We need something to hold a battery pack upright on a rover's deck, so that it stays put when the rover is bumped or turned over, yet lifts out by hand for new cells. The pack is 52.5 long, 22 wide and 47 high and weighs 110 g. AAA cells lie lengthwise on both faces, the lowest with its centre 7 above the pack's base and 5.75 from its midplane.

From the point on the deck below the pack's middle (x forward, y left, mm), M3 inserts sit at (±11, 3.8). The deck ends at y 9.3. A 58 mm wheel turns beyond y 11.9, its axle 2.7 ahead and 15 below the deck. A circuit board begins at y −13, and a camera's thumbscrew sweeps a radius of 42.5 round (67.7, −23.9), from 11 to 30 above the deck. Shocks reach five times the pack's weight. Used indoors, 20 a year.

Five times 110 g is only 5.4 N, so a click is enough and no strap or tool is needed. A band 24 mm high surrounds the pack's lower half with 0.2 mm of play at each end and 0.4 mm across. It is open toward the wheel, where two end lips of 1.6 mm hold the pack back.

The inner wall carries a barb, 16 long and reaching 0.8 mm, that snaps into the groove above the lowest cell. Ramps on both sides let the pack go in and come out by hand. All the play across lies on the barb's side, so it takes nothing off the catch. The wall springs on a strip of floor only 0.9 thick, and the notched front corner that clears the thumbscrew also frees it.

PLA is printed upright, so the layers run round the pack. The lower rear corner is cut away at 45 degrees and needs no support. Two countersunk screws lie flush under the pack, and a stepped outer edge clears the wheel.

CAD program (FreeCAD, mm):

```python
"""Battery clamp. A band round the holder, with a barb that clicks over the lowest cell; the origin lies under the holder's middle."""

import FreeCAD as App
import Part
from FreeCAD import Vector

M3_HOLE = 3.4
LEAD_IN = 0.4
DECK_HALF = 38.5
CELL_D = 10.3
HOLDER_L = 52.5
HOLDER_W = 22
HOLDER_SPINE = 0.9
HOLDER_X, HOLDER_Y = -2.7, 29.2
CLAMP_WALL, CLAMP_END, CLAMP_FLOOR, CLAMP_H, CLAMP_LIP = 1.5, 2, 2.1, 24, 1.6
CLAMP_BAND = 11
CLAMP_PLAY = 0.2
CLAMP_BARB, CLAMP_BARB_L, CLAMP_BARB_Z = 0.8, 16, 12.3  # reach with the cell pushed against the spine and the holder against the lips; 0.3 is left on the thinnest LR03 cell
CLAMP_NOTCH = (3, 6.5)  # the corner that the thumbscrew's knob swings through; open down to the floor, it leaves the barb's wall free to spring
CLAMP_WEB = (6.5, 0.9)  # width and thickness of the strip of floor on which the barb's wall springs
CLAMP_RELIEF = 6  # height of the step that clears the left wheel
CLAMP_SCREWS = [(HOLDER_X + side * 11, 33) for side in (-1, 1)]


def block(x0, x1, y0, y1, z0, z1):
    """A box between two corners."""
    return Part.makeBox(x1 - x0, y1 - y0, z1 - z0, Vector(x0, y0, z0))


def lead_in(size, z, place=(0, 0), depth=LEAD_IN):
    """A 45 degree chamfer round the mouth of a rectangular pocket that opens upward at height z."""
    wires = []
    for grow, height in ((0, z - depth), (depth, z)):
        dx, dy = size[0] / 2 + grow, size[1] / 2 + grow
        corners = [(-dx, -dy), (dx, -dy), (dx, dy), (-dx, dy), (-dx, -dy)]
        wires.append(Part.makePolygon([Vector(place[0] + px, place[1] + py, height) for px, py in corners]))
    return Part.makeLoft(wires, True, True)


def prism(points, half):
    """A profile of (y, z) points, extruded along x by half to each side."""
    wire = Part.makePolygon([Vector(-half, py, pz) for py, pz in points + points[:1]])
    return Part.Face(wire).extrude(Vector(2 * half, 0, 0))


x, y = HOLDER_L / 2 + CLAMP_PLAY, HOLDER_W / 2 + CLAMP_PLAY
wall = y + CLAMP_PLAY  # all the play across lies on the barb's side, so that it takes nothing off the catch
tip, outer = CLAMP_BARB - CELL_D - HOLDER_SPINE / 2, DECK_HALF - HOLDER_Y
waist = CLAMP_H - CLAMP_BAND

clamp = block(-x - CLAMP_END, x + CLAMP_END, -y - CLAMP_WALL, y + CLAMP_WALL, 0, CLAMP_H)
clamp = clamp.makeFillet(1, [e for e in clamp.Edges if e.BoundBox.ZLength > CLAMP_H / 2])
clamp = clamp.cut(block(-x, x, -wall, y - CLAMP_PLAY, 0, CLAMP_H))
clamp = clamp.cut(block(-x + CLAMP_LIP, x - CLAMP_LIP, 0, HOLDER_W, 0, CLAMP_H))  # open toward the wheel
clamp = clamp.fuse(block(-x, x, -wall, outer, 0, CLAMP_WEB[1])).removeSplitter()
clamp = clamp.fuse(block(-x, x, CLAMP_WEB[0] - y, outer, 0, CLAMP_FLOOR)).removeSplitter()
clamp = clamp.cut(lead_in((2 * x, 2 * y), CLAMP_H, (0, -CLAMP_PLAY)))

# barb, with a ramp each way
barb = prism([(-wall, CLAMP_BARB_Z + 4), (-wall, CLAMP_BARB_Z - wall - tip), (tip, CLAMP_BARB_Z), (tip, CLAMP_BARB_Z + 0.6)], CLAMP_BARB_L / 2)
clamp = clamp.fuse(barb).removeSplitter()

relief = prism([(outer, 0), (outer + 4, 0), (outer + 4, CLAMP_RELIEF + 4), (outer, CLAMP_RELIEF)], HOLDER_L)
clamp = clamp.cut(relief)

notch = Part.makeBox(*CLAMP_NOTCH, CLAMP_H, Vector(x + CLAMP_END - CLAMP_NOTCH[0], -y - CLAMP_WALL, CLAMP_FLOOR))
clamp = clamp.cut(notch)

# the rear corner under the band is cut away at 45 degrees
corner = Vector(-x - CLAMP_END, -y - CLAMP_WALL, 0)
clamp = clamp.cut(Part.makeCylinder(waist, CLAMP_FLOOR, corner))
clamp = clamp.cut(Part.makeCone(waist, 0, waist, corner + Vector(0, 0, CLAMP_FLOOR)))

for sx, sy in CLAMP_SCREWS:
    place = Vector(sx - HOLDER_X, sy - HOLDER_Y, CLAMP_FLOOR)
    clamp = clamp.cut(Part.makeCylinder(M3_HOLE / 2, CLAMP_FLOOR + 1, place, Vector(0, 0, -1)))
    clamp = clamp.cut(Part.makeCone(6.8 / 2, 0, 6.8 / 2, place, Vector(0, 0, -1)))

result = clamp.removeSplitter()
Part.show(result)
```
